A mains solenoid coil needs a former that holds 2,620 turns of 0.2 mm wire, insulates them from the iron yoke and positions two terminal blades until hot resin is moulded over everything. Take the solenoid's axis as y = z = 0 and the inner face of the yoke's first end plate as x = 0: the yoke's window is 36.8 mm long and 35 mm wide with 1 mm radii in its corners, its 2.7 mm end plates rise to z = 20 and each has a 1.5 mm slit at y = -5, open at the top, and the yoke slides on from below; a 22 mm tube runs along the axis, and the blades' feet, 1.4 x 0.8 mm, stand at x = -0.55, y = ±9 and reach down to z = 22.6. The winding, at 220 V, must keep 1 mm or more from the yoke's legs and may stay hot all day; make 100,000 a year.

Thin walls leave more room for copper, but they must bear the winding and the moulding resin. Glass-filled, flame-retardant nylon is stiff enough at about 1 mm, and injection moulding forms the blade pockets in the same shot.

The barrel is 24.1 mm outside. Its bore opens from 22.1 mm in the middle to 22.5 mm at the ends, as draft for the cores. Wound to 32.4 mm, the space is 4.15 × 34.6 = 144 mm², and the copper takes 2,620 × 0.0314 = 82 mm² of it, or 57%. That leaves 1.3 mm to each yoke leg.

The 36 mm flanges have flats that fit the 35 mm window, so the former can't turn. Ribs enter the yoke's slits and keep the resin out beside the bore.

Two lugs on one flange carry the pockets over the yoke's edge. Each grips a blade's foot for soldering, and grooves in the flange lead the wire ends up to them, clear of the turns.

The part in FreeCAD (millimetres):

```python
"""Bobbin. The inner face of the yoke's first end plate lies at x = 5.2 here, not at x = 0."""

from math import radians, tan
import FreeCAD as App
import Part
from FreeCAD import Vector

DRAFT = 0.6  # of moulded walls
SLOPE = 2 * tan(radians(DRAFT))  # what a drafted width loses in a millimetre
POLE_FLANGE_T = 2.5
TUBE_D = 22
COIL_BORE = TUBE_D + 0.1
YOKE_AT, YOKE_L, YOKE_W, YOKE_H, YOKE_BUILD, YOKE_R = POLE_FLANGE_T, 42.2, 40.4, 40, 2.7, 1
YOKE_SLIT, YOKE_SLIT_Y, WINDOW_W = 1.5, -5, YOKE_W - 2 * YOKE_BUILD
BOBBIN_AT, BOBBIN_L = YOKE_AT + YOKE_BUILD, YOKE_L - 2 * YOKE_BUILD
BOBBIN_D, BARREL_D, FLANGE_T, FLANGE_ROOT_T = 36, 24.1, 1, 1.1
POCKET_L, POCKET_W, POCKET_TOP, LUG_W = 3.1, 3.6, 26, 5  # a pocket for each live blade, on a lug of the flange
POCKET_X = BOBBIN_AT + FLANGE_T - POCKET_L / 2
WINDING_D = 32.4
TAIL_D, TAIL_FEET = 0.5, (8, 11.5)  # start and finish of the wire, twisted five-fold
BLADE_T = 0.8
BLADE_PITCH = 18
BLADE_FOOT, BLADE_FOOT_W, BLADE_ARM_TOP = 22.6, 1.4, 28.5
X_AXIS = Vector(1, 0, 0)


def polygon(*points):
    """A closed wire through the points."""
    corners = [Vector(*p) for p in points]
    return Part.makePolygon(corners + corners[:1])


def turned(*points):
    """A profile of (x, radius) points, revolved about the X axis."""
    return Part.Face(polygon(*[(x, r, 0) for x, r in points])).revolve(Vector(0, 0, 0), X_AXIS, 360)


def between_flanges(bore, outside):
    """A ring that fills the bobbin from flange to flange."""
    low, high = [FLANGE_ROOT_T - (FLANGE_ROOT_T - FLANGE_T) * (d - BARREL_D) / (BOBBIN_D - BARREL_D) for d in (bore, outside)]
    return turned((BOBBIN_AT + low, bore / 2), (BOBBIN_AT + BOBBIN_L - low, bore / 2),
                  (BOBBIN_AT + BOBBIN_L - high, outside / 2), (BOBBIN_AT + high, outside / 2))


def tails():
    """The wire's ends rise to the blades in grooves of the flange; they are drawn square"""
    ends = []
    for side, foot in zip((-1, 1), TAIL_FEET):
        y = side * (BLADE_PITCH + BLADE_T + TAIL_D) / 2
        ends.append(Part.makeBox(TAIL_D, TAIL_D, BLADE_ARM_TOP - foot,
                                 Vector(BOBBIN_AT + FLANGE_ROOT_T - TAIL_D, y - TAIL_D / 2, foot)))
    return ends


middle, mouth = BOBBIN_AT + BOBBIN_L / 2, COIL_BORE + SLOPE * BOBBIN_L / 2
bobbin = Part.makeCylinder(BOBBIN_D / 2, BOBBIN_L, Vector(BOBBIN_AT, 0, 0), X_AXIS)

# flats that fit the yoke's window
window = Part.makeBox(BOBBIN_L, WINDOW_W, 2 * BOBBIN_D, Vector(BOBBIN_AT, -WINDOW_W / 2, -BOBBIN_D))
window = window.makeFillet(YOKE_R, [e for e in window.Edges if e.BoundBox.ZLength > BOBBIN_D])
bobbin = bobbin.common(window)

bobbin = bobbin.cut(turned((BOBBIN_AT, 0), (BOBBIN_AT + BOBBIN_L, 0), (BOBBIN_AT + BOBBIN_L, mouth / 2),
                           (middle, COIL_BORE / 2), (BOBBIN_AT, mouth / 2)))

# ribs shut the yoke's slits to the resin
rib = Part.makeBox(YOKE_L, YOKE_SLIT, WINDING_D / 2, Vector(YOKE_AT, YOKE_SLIT_Y - YOKE_SLIT / 2, 0))
rib = rib.cut(Part.makeCylinder(COIL_BORE / 2, YOKE_L, Vector(YOKE_AT, 0, 0), X_AXIS))
bobbin = bobbin.fuse(rib).removeSplitter()
bobbin = bobbin.cut(between_flanges(BARREL_D, BOBBIN_D))

lug_top_w = LUG_W - (YOKE_H - BARREL_D) / tan(radians(88))
pocket_h = POCKET_TOP - YOKE_H / 2
for y in (-BLADE_PITCH / 2, BLADE_PITCH / 2):
    lug = Part.Face(polygon((BOBBIN_AT, y - LUG_W / 2, BARREL_D / 2), (BOBBIN_AT, y + LUG_W / 2, BARREL_D / 2),
                            (BOBBIN_AT, y + lug_top_w / 2, YOKE_H / 2), (BOBBIN_AT, y - lug_top_w / 2, YOKE_H / 2)))
    bobbin = bobbin.fuse(lug.extrude(Vector(FLANGE_T, 0, 0))).removeSplitter()

    sections = []
    for z, loss in ((YOKE_H / 2, 0), (POCKET_TOP, SLOPE * pocket_h)):
        dx, dy = (POCKET_L - loss) / 2, (POCKET_W - loss) / 2
        sections.append(polygon((POCKET_X - dx, y - dy, z), (POCKET_X + dx, y - dy, z),
                                (POCKET_X + dx, y + dy, z), (POCKET_X - dx, y + dy, z)))
    bobbin = bobbin.fuse(Part.makeLoft(sections, True, True)).removeSplitter()

    bobbin = bobbin.cut(Part.makeBox(BLADE_FOOT_W, BLADE_T, POCKET_TOP,
                                     Vector(POCKET_X - BLADE_FOOT_W / 2, y - BLADE_T / 2, BLADE_FOOT)))

for tail in tails():
    bobbin = bobbin.cut(tail)

result = bobbin.removeSplitter()
Part.show(result)
```
